A copper strip 6 mm wide carries the fixed contact of a 2 A circuit breaker, and this part is the surface that the moving contact meets. The moving arm is 1.5 mm wide with a rounded end of 1.5 mm radius, silver plated, and lands within 1 mm of a nominal point on the strip's centreline. The strip is flat from 2.1 mm behind that point to well in front of it. Contact force is about 4 N. The part must not weld to the arm when it closes on or breaks a short circuit of up to 15 kA, and it has to be joined to the strip by resistance brazing. About 2 mm of arm overtravel is there for wear and play. Production takes 900,000 a year.

Plain copper would oxidise and weld under the arc, so the contact face is a separate piece of silver tin oxide. The oxide grains resist welding and the silver keeps the resistance low at only 4 N. Such a mix is made from powder, pressed to shape and sintered, so no silver is lost as chips.

The piece is a plate 4 × 4 × 1 mm. Centred on the landing point, it reaches 2 mm each way, which covers the arm's 1 mm scatter and stays 0.1 mm clear of the strip's bend. Across the strip it leaves 1 mm of copper at each side. The underside is flat for brazing. Molten braze hardly wets the oxide, so a plate of oxide mix right through would miss a sound joint. The lowest 0.2 mm is therefore fine silver, pressed and sintered in one with the mix, which leaves 0.8 mm of mix above it. Both faces have the same outline, so the plates must be sorted silver side down before brazing; upside down, the arm would meet plain silver, which welds more easily. Corner radii of 0.5 mm help the pressed powder to hold its edges.

The part in OpenSCAD (millimetres):

```openscad
// Contact tip.

$fn = 96;

size = 4;
thickness = 1;  // the lowest 0.2 is fine silver, for brazing; the rest is silver tin oxide
corner_radius = 0.5;

linear_extrude(thickness)
    offset(r = corner_radius)
        square(size - 2 * corner_radius, center = true);
```
